A belt runs in the right cheek of a robot's forearm and needs a cover against spatter and fingers; 300 a year.

Datum: x forward from the elbow, z up from the roll axis, depth outward from the cheek's flat rim. The rim is about 6 mm wide. Its outline, less 1.1 mm of draft all round, has corners at (268, 4), (268, 101), (398, 101), (707, 46), (682, −74), (405, −3) and (330, 4), rounded by 14, 36, 120, 57, 57, 140 and 60.

M3 threads, 8 deep, are at (308, 93), (408, 90), (508, 74), (603, 57), (689.5, −11), (585, −41), (485, −16), (385, 7) and (276, 24), and on a post between the belt's strands at (541, 23).

A 42 mm pulley at (640, 0) stands 9.5 mm out from the rim, and a smaller one at (319, 64) 8.5 mm. The arm works close to fixtures, so stay within 16 mm. It will be knocked, and comes off for belt service.

The cover is some 425 mm long, shallow and rounded, and must take knocks. Bent sheet would not follow the outline without welded corners, and spatter would mark plastic. I cast it in A356 in sand, mill the rim and paint it.

It stands 14 mm out from the rim, with its outer edge rounded by 8 mm so that it slides off a fixture. The top is 3.5 mm thick. Over the large pulley I mill a 48 mm round relief, which leaves 3 mm of wall and 1.5 mm of air.

The outline is drawn 0.2 mm inside the cheek's drafted edge. Sand castings of this length stray by about a millimetre, so a step of that size may show between the two, either way.

Nine M3 screws go round the rim and a tenth on the post, which props the long flat top. Their heads are sunk, with 6 mm of metal under each. The bosses are 15 mm across at the rim, and 13 at the post to keep off the belt.

Straight sides in the hollow and on its bosses would tear the sand as the pattern lifts. So they have 2° of draft, opening toward the rim: 0.4 mm a side over their 10.5 mm of depth.

The model, in CadQuery:

```python
"""Right cover. x and z are the brief's. The rim lies at y = -66, and the cover stands out from it toward -y."""

import math
import cadquery as cq

FOREARM = 640
STOCK = 3
DRAFT = 1.5
ROOM_DRAFT = 2  # of the hollow and its bosses, which the sand grips harder

FORK_MID = 11
TIP_R = 57
CHEEK_RIM = 77
COVER_OUT = 91
COVER_EDGE = 8
COVER_WALL, RIM_W = 4, 6
CHEEK = ((268, 4, 14), (268, 101, 36), (398, 101, 120), (707, 46, TIP_R), (682, -74, TIP_R), (405, -3, 140), (330, 4, 60))
COVER_BOLTS = [(308, 93), (408, 90), (508, 74), (603, 57), (689.5, -11), (585, -41), (485, -16), (385, 7), (276, 24)]
COVER_POST, POST_D = (541, 23), 13  # between the belt's strands, 4.5 clear of its teeth
COVER_GRIP = 6


def cheek_plane(out, x=0.0, z=0.0):
    """Looks out of the right cheek, so far from the fork's middle."""
    return cq.Workplane("XZ", origin=(x, FORK_MID - out, z))


def outline(plane, corners, grow=0.0):
    """A flat outline through clockwise corners (u, v, radius), moved out by grow."""
    points = [cq.Vector(u, v) for u, v, _ in corners]
    bends = []
    for k, corner in enumerate(corners):
        a = (points[k] - points[k - 1]).normalized()
        b = (points[(k + 1) % len(points)] - points[k]).normalized()
        turn = math.atan2(a.cross(b).z, a.dot(b))
        out = cq.Vector(-a.y - b.y, a.x + b.x).normalized()
        at = points[k] + out * (grow / math.cos(turn / 2))
        r = corner[2] - grow * math.copysign(1, turn)
        reach = r * abs(math.tan(turn / 2))
        middle = at + (b - a) * (r * math.tan(abs(turn) / 4) / (2 * math.cos(turn / 2)))
        bends.append((at - a * reach, middle, at + b * reach))
    wire = plane.moveTo(bends[-1][2].x, bends[-1][2].y)
    for start, middle, end in bends:
        wire = wire.lineTo(start.x, start.y).threePointArc((middle.x, middle.y), (end.x, end.y))
    return wire.close()


def prism(plane, corners, height, grow, taper, edge):
    """An outline drawn out of its plane, with draft, and rounded at its far end."""
    return outline(plane, corners, grow).extrude(height, taper=taper).faces("<Y").edges().fillet(edge)


def cover_skin():
    return prism(cheek_plane(CHEEK_RIM - 2), CHEEK, COVER_OUT - CHEEK_RIM + 2, -1.3, DRAFT, COVER_EDGE)


def cover_room():
    """The hollow round its bosses. It opens toward the rim, 10 above its start, where all sizes hold."""
    slope = math.tan(math.radians(ROOM_DRAFT))
    room = prism(
        cheek_plane(CHEEK_RIM - 10),
        CHEEK,
        COVER_OUT - COVER_WALL + 0.5 - CHEEK_RIM + 10,
        -RIM_W - 0.5 + 10 * slope,
        ROOM_DRAFT,
        3,
    )
    for points, d in ((COVER_BOLTS, 15), ([COVER_POST], POST_D)):
        bosses = (
            cheek_plane(CHEEK_RIM - 11)
            .pushPoints(points)
            .circle(d / 2 - 11 * slope)
            .extrude(31, taper=-ROOM_DRAFT)
        )
        room = room.cut(bosses)
    return room


top = CHEEK_RIM + COVER_GRIP

# Rim
rim = cheek_plane(CHEEK_RIM - STOCK - 1, 482.5, 20).rect(465, 190).extrude(STOCK + 1)

# Pulley relief
relief = cheek_plane(COVER_OUT - 3, FOREARM).circle(48 / 2).extrude(-3)

# Screw notches
notches = cheek_plane(top).pushPoints(COVER_BOLTS).circle(9 / 2).extrude(9)

# Well of the middle screw
well = cheek_plane(top).pushPoints([COVER_POST]).circle(7 / 2).extrude(9)

# Screw holes
holes = cheek_plane(top).pushPoints([*COVER_BOLTS, COVER_POST]).circle(3.4 / 2).extrude(-COVER_GRIP - 1)

result = (
    cover_skin()
    .cut(cover_room())
    .cut(rim)
    .cut(relief)
    .cut(notches)
    .cut(well)
    .cut(holes)
)
```
